The fixed foot of a floor-mounted robot arm; leads enter at its rear and rise through its top. 300 a year, indoors, splashed. Datum: floor plane z = 0, turning axis x = y = 0, rear +y; mm.

- Floor: four M16 on a 250 square; 12 mm dowels at (±92, -138), 10 high.
- Reducer on top: 150 spigot, face at z = 196, twelve M10 on a 118 circle, screwed from below; 76 x 2 O-ring. Its turning case starts at z = 204.
- Cable tube: 48 mm, pressed in on the axis, shoulder at z = 194.5.
- Stop post: 30 mm, pressed 35 deep from z = 200 at (0, 138).
- Rear plate: 190 x 158 at y = 165, from z = 26, ten M5.
- Under the top: M6 lead clamp at (25, 82), M4 earth at (58, 62).
- Old grease leaves the reducer's face sideways; water drains at the rear.
- Mastering gauge: 4 mm reamed hole in the -x side, at y = 0, z = 166.
- Loads: 1,600 N m tilting; 18 kN sideways on the post, 43 above its mouth.

The load is mostly tilting, so I want a wide hollow cone: 282 mm across at the foot and 234 at the top, with walls of about 12 mm. Its section modulus near the top is some 490 cm³, so 1,600 N m gives about 3 MPa before the rear window is cut. Stiffness matters more than strength, and weight does no harm here. That points to cast iron, sand cast foot down on one core, which leaves through the open foot, the rear window and the tube hole.

The deck is 24 mm thick, with a 4 mm recess that centres the reducer. The post's socket goes deeper than the deck, so a boss outside and a rib left in the core surround it with iron. The foot is a 304 mm square, 24 mm thick, with a spot-faced pad at each bolt. A cross-drilled passage takes the old grease out to a plug at the side.

The model, in build123d:

```python
"""Pedestal."""

from functools import cache
from math import acos, cos, radians, sin, tan
from typing import NamedTuple
from build123d import *

PX, NX, PY, NY, PZ, NZ = (Vector(v) for v in ((1, 0, 0), (-1, 0, 0), (0, 1, 0), (0, -1, 0), (0, 0, 1), (0, 0, -1)))
PITCH = {3: 0.5, 4: 0.7, 5: 0.8, 6: 1, 8: 1.25, 10: 1.5, 12: 1.75, 16: 2}  # ISO 261, coarse
CLEAR = {3: 3.4, 4: 4.5, 5: 5.5, 6: 6.6, 8: 9, 10: 11, 16: 18}  # ISO 273, medium, but M16 has 18 instead of 17.5
STOCK = 3  # machining allowance on castings
DRAFT = 1.5
PRINT = 22  # a core reaches so far out of its casting
LEAD_IN, RAMP = 0.5, 2
FACE_SEAL = {1.5: 1.15, 2: 1.5}  # O-ring cord: depth of its recess


class Holes(NamedTuple):
    """Like holes: their mouths, the way that the mouths look, diameter and full depth."""

    at: list
    out: Vector
    d: float
    depth: float
    kind: str = "drill"  # or tap, ream
    through: bool = False
    bore: tuple = (0, 0)  # counterbore or spot face: diameter, depth
    sink: float = 0  # countersink, 90 degrees
    fine: float = 0  # pitch, if not coarse
    point: float = 140  # of the drill

    @property
    def pitch(self):
        return (self.fine or PITCH[self.d]) if self.kind == "tap" else 0

    @property
    def drilled(self):
        """How deep the drill's full diameter goes."""
        return self.depth + ((3.6 if self.through else 2.5) * self.pitch or (1 if self.through or self.kind == "ream" else 0))


class Seat(NamedTuple):
    """A round machined face or recess: middle of its mouth, diameter, depth, and the hole that was there before."""

    at: tuple
    out: Vector
    d: float
    depth: float = 0
    cored: float = 0
    fit: bool = False  # H7, with a lead-in
    over: float = 0  # metal above the mouth


class Ramp(NamedTuple):
    """A lead-in of 30 degrees at the mouth of a bore that an O-ring enters."""

    at: tuple
    out: Vector
    d: float


class Groove(NamedTuple):
    """A round groove in a face: middle of its mouth, mean diameter, width and depth."""

    at: tuple
    out: Vector
    d: float
    width: float
    depth: float


class Pocket(NamedTuple):
    """A flat machined floor: its level along out, its outline on the other two axes, and the metal above it."""

    level: float
    out: Vector
    outline: list
    over: float = STOCK
    rim: float = 0  # metal lies only so far inside the outline; 0: all over


def polar(r, angle, u=0, v=0):
    return u + r * cos(radians(angle)), v + r * sin(radians(angle))


def spots(out, level, points):
    """Points (u, v) on the other two axes, at a level along the axis of out."""
    return [(level, u, v) if out.X else (u, level, v) if out.Y else (u, v, level) for u, v in points]


def circle(pcd, count, start=0, u=0, v=0):
    return [polar(pcd / 2, start + 360 * k / count, u, v) for k in range(count)]


def grid(us, vs):
    return [(u, v) for u in us for v in vs]


def oblong(u0, u1, v0, v1, r=0):
    """Outlines are corners (u, v), or (u, v, radius) where they are rounded."""
    return [(u0, v0, r), (u1, v0, r), (u1, v1, r), (u0, v1, r)]


def dowel_seats(out, level, places, d, depth):
    """A reamed hole, and a slot that points at it, so that the dowels' spacing may scatter."""
    hole, slot = (Vector(at) for at in places)
    along = (slot - hole).normalized()
    outline = [(*tuple(slot + along * u + PZ.cross(along) * v)[:2], r) for u, v, r in oblong(-d / 2 - 2, d / 2 + 2, -d / 2, d / 2, d / 3)]
    return [Holes(spots(out, level, places[:1]), out, d, depth, "ream"), Pocket(level - depth * out.Z, out, outline, depth)]


def both_sides(half):
    return half + [(-p[0], *p[1:]) for p in reversed(half)]


def tapped(out, level, points, m, depth, **more):
    return Holes(spots(out, level, points), out, m, depth, "tap", **more)


def clearing(out, level, points, m, depth, **more):
    return Holes(spots(out, level, points), out, CLEAR[m], depth, through=True, **more)


def vent(out, level, point, depth):
    """Old grease leaves here, on the reducer's far side from its port, at a DIN 906 M10x1 plug"""
    return tapped(out, level, [point], 10, depth, through=True, fine=1)


def earth_tap(out, level, point):
    """An M4 earth stud on a bare spot face"""
    return tapped(out, level, [point], 4, 10, bore=(14, 2))


def zero_hole(out, level, point, depth=8, through=False):
    """One of the two reamed holes that a mastering gauge's pins join when the axis stands at zero."""
    return Holes(spots(out, level, [point]), out, 4, depth, "ream", through)


class Cyclo(NamedTuple):
    """Cycloidal reducer; lengths run from the carrier's face toward the input."""

    od: float
    flange: tuple
    body: float
    length: float
    carrier: float
    case_ring: tuple  # bolt circle, count, first angle
    case_screw: int
    carrier_ring: tuple
    carrier_screw: int
    bore: float  # of the input sleeve; 0 for a solid input gear
    input_d: float
    input_end: float
    groove: float  # of the O-ring


J1_UNIT = Cyclo(222, (8, 63), 180, 73, 150, (198, 8, 0), 10, (118, 12, 15), 10, 54, 90, 95, 68)
DRAIN_D = 8
POST_D = 30
POST_DEPTH = 35
FOOT, FOOT_T, FOOT_R, FOOT_BOLTS = 304, 24, 26, grid((-125, 125), (-125, 125))
FOOT_DOWELS = grid((-92, 92), (-138,))
DECK_Z, J1_FACE, DECK_UNDER = 200, 196, 176
CONE = [(0, 10), (149, 10), (149, FOOT_T), (141, FOOT_T, 7), (117, DECK_Z + STOCK, 8), (0, DECK_Z + STOCK)]
CONE_ROOM = [(0, -STOCK), (133, -STOCK), (108, DECK_UNDER, 14), (20, DECK_UNDER), (19, DECK_Z + PRINT), (0, DECK_Z + PRINT)]
PANEL_Y, PANEL_BOX_W, PANEL_BOX_H = 165, 208, 192
PANEL_WINDOW = oblong(-78, 78, 42, 168, 14)
PANEL_SCREWS = grid((-88, 88), (40, 105, 170)) + grid((-30, 30), (33, 177))
STOP_PIN_AT, STOP_BOSS = (0, 138), oblong(-44, 44, 90, 163, 24)
POST_RIB, POST_RIB_Y = both_sides([(18, 159, 4), (30, 180)]), 104  # under the post's socket
J1_TUBE_SEAT = 48
J1_TUBE_Z = J1_FACE - FACE_SEAL[2]
DECK_RING = 76
FOOT_HOLES = clearing(PZ, FOOT_T + 2, FOOT_BOLTS, 16, FOOT_T + 2, bore=(34, 2))
J1_CARRIER_HOLES = clearing(NZ, DECK_UNDER, circle(*J1_UNIT.carrier_ring), 10, J1_FACE - DECK_UNDER, bore=(20, 2))
PANEL_TAPS = tapped(PY, PANEL_Y, PANEL_SCREWS, 5, 11)
J1_POST_SEAT = Seat((*STOP_PIN_AT, DECK_Z), PZ, POST_D, POST_DEPTH + 0.5, fit=True)
FOOT_CLIP_TAP = tapped(NZ, DECK_UNDER, [(25, 82)], 6, 10, bore=(14, 2))
FOOT_EARTH_TAP = earth_tap(NZ, DECK_UNDER, (58, 62))
DRAIN_X, DRAIN_Z, DRAIN_R = -121, 186, 31
J1_VENT = vent(NX, DRAIN_X, (0, DRAIN_Z), 12)
FOOT_DRAIN = tapped(PY, PANEL_Y, [(0, 8)], 10, 10, fine=1)  # water leaves the foot here
PEDESTAL_SIDE_HOLES = [J1_VENT, Holes([(DRAIN_X, 0, DRAIN_Z)], NX, DRAIN_D, -DRAIN_R - DRAIN_X, point=118),
                       Holes([(-DRAIN_R, 0, J1_TUBE_Z)], PZ, DRAIN_D - 1, J1_TUBE_Z - DRAIN_Z + DRAIN_D / 4, point=118), zero_hole(NX, -123, (0, 166)),
                       Holes(FOOT_DRAIN.at, PY, DRAIN_D, 36, through=True, point=118), FOOT_DRAIN._replace(point=118)]
PEDESTAL_CUTS = [
    Pocket(0, NZ, oblong(-160, 160, -160, 180, 10), rim=115),
    *dowel_seats(NZ, 0, FOOT_DOWELS, 12, 11),
    Seat((0, 0, DECK_Z), PZ, 340, cored=38, over=STOCK),
    Seat((0, 0, DECK_Z), PZ, J1_UNIT.carrier, DECK_Z - J1_FACE, 38, True),
    Seat((0, 0, J1_FACE), PZ, DECK_RING + 4, FACE_SEAL[2], 38),
    Seat((0, 0, J1_TUBE_Z), PZ, J1_TUBE_SEAT, J1_TUBE_Z - DECK_UNDER + 1, 38, True),
    Pocket(PANEL_Y, PY, oblong(-112, 112, -8, 200, 10), rim=55),
    FOOT_HOLES, J1_CARRIER_HOLES, PANEL_TAPS, J1_POST_SEAT, FOOT_CLIP_TAP, FOOT_EARTH_TAP, *PEDESTAL_SIDE_HOLES,
]


def corners(outline):
    """For each corner: where its rounding starts, its middle, where it ends, and its radius (+ if it turns left)."""
    found = []
    for before, here, after in zip(outline[-1:] + outline[:-1], outline, outline[1:] + outline[:1]):
        p, r = Vector(here[:2]), here[2] if len(here) > 2 else 0
        a, b = (Vector(before[:2]) - p).normalized(), (Vector(after[:2]) - p).normalized()
        half = acos(max(-1, min(1, a.dot(b)))) / 2
        found.append((p + a * (r / tan(half)), p + (a + b).normalized() * (r / sin(half) - r), p + b * (r / tan(half)), r if b.cross(a).Z > 0 else -r) if r else (p, p, p, 0))
    return found


def face(outline, out=PZ, level=0):
    """The outline as a face square to out, at a level on that axis."""
    marks = [spots(out, level, [(p.X, p.Y) for p in corner[:3]]) for corner in corners(outline)]
    edges = []
    for (start, middle, end), following in zip(marks, marks[1:] + marks[:1]):
        if start != end:
            edges.append(Edge.make_three_point_arc(start, middle, end))
        if (Vector(end) - Vector(following[0])).length > 1e-6:
            edges.append(Edge.make_line(end, following[0]))
    return Face(Wire(edges))


def prism(outline, out, start, end, draft=0):
    """The outline extruded from one level to another, narrowing by its draft."""
    way = Vector(*(abs(c) for c in out)) * (1 if end > start else -1)
    sketch = face(outline, out, start)
    if sketch.normal_at().dot(way) < 0:
        sketch = face(outline[::-1], out, start)
    with BuildPart() as solid:
        extrude(sketch, abs(end - start), taper=draft)
    return solid.part


def turned(profile, at=(0, 0, 0), along=PZ):
    """A profile of (radius, station) revolved about an axis."""
    with BuildPart() as solid:
        revolve(face(profile, PY), Axis.Z)
    return Plane(at, z_dir=along) * solid.part


def boss(d, out, centre, start, end, edge=0):
    """A round boss that narrows from start to end."""
    top = d / 2 - abs(end - start) * tan(radians(DRAFT))
    return turned([(0, start), (d / 2, start), (top, end, edge), (0, end)], spots(out, 0, [centre])[0], Vector(*(abs(c) for c in out)))


def tube(bore, d, start, end):
    return [(bore / 2, start), (d / 2, start), (d / 2, end), (bore / 2, end)]


def hole_profile(holes):
    """Counterbore or countersink, hole, tap drill and drill point."""
    wide, low = holes.bore
    mouth = [(wide / 2, 4), (wide / 2, -low)] if wide else [(max(holes.sink, holes.d) / 2, 0)]
    if not holes.d:
        return [(0, 4), *mouth, (0, -low)]
    if wide or holes.sink:
        mouth.append((holes.d / 2, -low or (holes.d - holes.sink) / 2))
    core = (holes.d - holes.pitch) / 2
    thread = [(holes.d / 2, -holes.depth), (core, -holes.depth)] if holes.pitch else []
    return [(0, mouth[0][1]), *mouth, *thread, (core, -holes.drilled), (0, -holes.drilled - core / tan(radians(holes.point / 2)))]


def machine(cuts):
    """Takes faces, seats and holes out of the part that is being built."""
    drills = []
    for cut in cuts:
        if isinstance(cut, Pocket):
            add(prism(cut.outline, cut.out, cut.level, cut.level + sum(cut.out) * (cut.over + 1)), mode=Mode.SUBTRACT)
        elif isinstance(cut, Seat):
            r, top = cut.d / 2, cut.over + 1
            mouth = [(r, -LEAD_IN), (r + LEAD_IN, 0), (r + LEAD_IN, top)] if cut.fit else [(r, top)]
            add(turned([(0, -cut.depth), (r, -cut.depth), *mouth, (0, top)], cut.at, cut.out), mode=Mode.SUBTRACT)
        elif isinstance(cut, Ramp):
            add(turned([(0, -RAMP), (cut.d / 2, -RAMP), (cut.d / 2 + RAMP * tan(radians(30)), 0), (0, 0)], cut.at, cut.out), mode=Mode.SUBTRACT)
        elif isinstance(cut, Groove):
            add(turned(tube(cut.d - cut.width, cut.d + cut.width, -cut.depth, 0), cut.at, cut.out), mode=Mode.SUBTRACT)
        else:
            drill = turned(hole_profile(cut))
            drills += [Plane(at, z_dir=cut.out) * drill for at in cut.at]
    if drills:
        add(drills, mode=Mode.SUBTRACT)


@cache
def pedestal_outside():
    with BuildPart() as casting:
        add(prism(oblong(-FOOT / 2, FOOT / 2, -FOOT / 2, FOOT / 2, FOOT_R), PZ, -STOCK, FOOT_T, DRAFT))
        fillet(casting.faces().sort_by(Axis.Z)[-1].edges(), 2)
        add(turned(CONE))
        with BuildPart():
            box = prism(oblong(-PANEL_BOX_W / 2, PANEL_BOX_W / 2, 20, PANEL_Y + 30, 8), PZ, -STOCK, PANEL_BOX_H, DRAFT)
            add(box.fillet(5, box.faces().sort_by(Axis.Z)[-1].edges()))
            split(bisect_by=Plane.XZ.offset(-PANEL_Y - STOCK))
        add([boss(42, PZ, at, FOOT_T - 4, FOOT_T + 2) for at in FOOT_BOLTS])
        add(prism(STOP_BOSS, PZ, PANEL_BOX_H - 6, DECK_Z + STOCK - 1, DRAFT))
    return casting.part


@cache
def pedestal_room():
    with BuildPart() as core:
        add(turned(CONE_ROOM))
        add(prism(PANEL_WINDOW, PY, 40, PANEL_Y + PRINT))
        add(prism(POST_RIB, PY, POST_RIB_Y, PANEL_Y + PRINT + 1), mode=Mode.SUBTRACT)
    return core.part


with BuildPart() as pedestal:
    add(pedestal_outside())
    add(pedestal_room(), mode=Mode.SUBTRACT)
    machine(PEDESTAL_CUTS)

result = pedestal.part
```
